This block holds the driven end of a lead screw and joins its motor to the bed that the slide is built on. It takes all the screw's thrust, 400 N rated and 800 N peak, both ways.

Datum: the screw's axis, and the block's front face, toward the nut.
- Bed: its flat face lies 22 mm from the axis. M5 screws come through it 10 and 35 mm behind the front face, 20 mm to either side.
- Bearings: two of 10 x 26 x 8 mm, from 4 to 20 mm behind the front, held by a DIN 472 circlip in front.
- Screw's lock nut: M10 x 1, 16 mm across flats, from 20 to 26.5 mm behind the front. It goes on from the motor's side.
- Coupling: 22 mm across, from 28 to 54 mm behind the front. Its set screws, 33 and 49 mm behind, are tightened from the side away from the bed.
- Motor plate: 55 mm behind the front, on M3 screws 21.5 mm to either side, 18 mm toward the bed and 11 mm away from it.

Room: 65 mm wide, and 44 mm out from the bed. One a robot, 20 a year.

Bearing seat and coupling chamber lie on one axis, so a single block holds them in line. It is 52 mm wide, 38 mm high and 55 mm long, milled from 6061-T6 bar.

The 26 mm seat is bored tight, to N7. Thrust toward the motor goes into a web 2.5 mm thick behind the bearings: 800 N / (π x 26 x 2.5) = 4 MPa. The pull the other way goes into the circlip, whose groove is 27.2 mm across. The web's 22 mm opening lets the screw's lock nut through.

Behind it the chamber is 28 mm across, which leaves 3 mm round the coupling. Two 6.5 mm holes opposite the bed let a key reach the set screws. The wall is only 2 mm there, which keeps the block low; it carries no thrust.

Four blind M5 threads in the base, 11.5 mm deep, lie outside the chamber. Four blind M3 threads in the back take the motor plate.

The model, in build123d:

```python
"""Drive head."""

from build123d import *

X = Vector(1, 0, 0)
Z = Vector(0, 0, 1)
BOTH = (-1, 1)
PITCH = {3: 0.5, 4: 0.7, 5: 0.8, 6: 1, 8: 1.25, 10: 1.5, 12: 1.75}
LEAD_IN = 0.5
TIGHT = 0.02
SCREW_BEARING = (10, 26, 8)
SCREW_CLIP, SCREW_FRONT, SCREW_WEB = (27.2, 1.3), 4, 2.5  # DIN 472
SCREW_BACK = SCREW_FRONT + 2 * SCREW_BEARING[2]
HEAD_BASE, HEAD_TOP, HEAD_WIDTH, HEAD_LENGTH, HEAD_CHAMBER = 22, 16, 52, 55, 28
HEAD_SCREWS, LIFT_HEAD_SCREWS = ([(s * y, z) for s in BOTH for z in (-10, -35)] for y in (20, 10))
MOTOR_PLATE_SCREWS = [(x, y) for x in (-18, 11) for y in (-21.5, 21.5)]
COUPLING_SCREW_Z = (-49, -33)


def on(point, out, x=None):
    """A place at point, with its z along out."""
    return Location(Plane(point, x_dir=x, z_dir=out))


def outline(corners, plane=Plane.XY):
    """A face through (u, v) or (u, v, corner radius)."""
    face = Face(Wire.make_polygon([c[:2] for c in corners]))
    for corner in corners:
        if len(corner) > 2 and corner[2]:
            face = face.fillet_2d(corner[2], [face.vertices().sort_by_distance((*corner[:2], 0))[0]])
    return plane * (face if face.normal_at().Z > 0 else -face)


def panel(u0, u1, v0, v1, radius=0, plane=Plane.XY):
    return outline([(u0, v0, radius), (u1, v0, radius), (u1, v1, radius), (u0, v1, radius)], plane)


def section(*corners):
    """The half section of a round piece, from (diameter, z)."""
    return outline([(c[0] / 2, *c[1:]) for c in corners], Plane.XZ)


def sink(spots, out, *steps):
    """Cuts a round hole at each spot of a face that looks toward out; steps are its (diameter, depth)."""
    cutter = Solid.revolve(section((0, 0), *[(d, -depth) for d, depth in steps], *([(0, -steps[-1][1])] if steps[-1][0] else [])), 360, Axis.Z)
    add([cutter.moved(on(spot, out)) for spot in spots], mode=Mode.SUBTRACT)


def drill(spots, out, d, depth):
    sink(spots, out, (d, 0), (d, depth))


def tap_blind(spots, out, size, depth):
    core, deep = size - PITCH[size], depth + 2 * PITCH[size]
    sink(spots, out, (size, 0), (size, depth), (core, depth), (core, deep), (0, deep + 0.3 * core))


def bearing_pair(chamber_end):
    """A seat for two bearings between a circlip and a web, and the chamber behind it."""
    seat, (groove, width), web = SCREW_BEARING[1] - TIGHT, SCREW_CLIP, SCREW_BACK + SCREW_WEB
    sink([(0, 0, 0)], Z, (seat + 1, 0), (seat, LEAD_IN), (seat, SCREW_FRONT - width), (groove, SCREW_FRONT - width), (groove, SCREW_FRONT), (seat, SCREW_FRONT), (seat, SCREW_BACK),
         (seat - 4, SCREW_BACK), (seat - 4, web), (HEAD_CHAMBER, web), (HEAD_CHAMBER, chamber_end))


def head_outline():
    return panel(-HEAD_BASE, HEAD_TOP, -HEAD_WIDTH / 2, HEAD_WIDTH / 2, 2)


def head_features(top):
    bearing_pair(HEAD_LENGTH)
    tap_blind([(*p, -HEAD_LENGTH) for p in MOTOR_PLATE_SCREWS], -Z, 3, 7.5)
    drill([(top, 0, z) for z in COUPLING_SCREW_Z], X, 6.5, top)  # for the key on the coupling's screws


with BuildPart() as part:
    extrude(head_outline(), -HEAD_LENGTH)
    head_features(HEAD_TOP)
    tap_blind([(-HEAD_BASE, *p) for p in HEAD_SCREWS], -X, 5, 11.5)

result = part.part
```
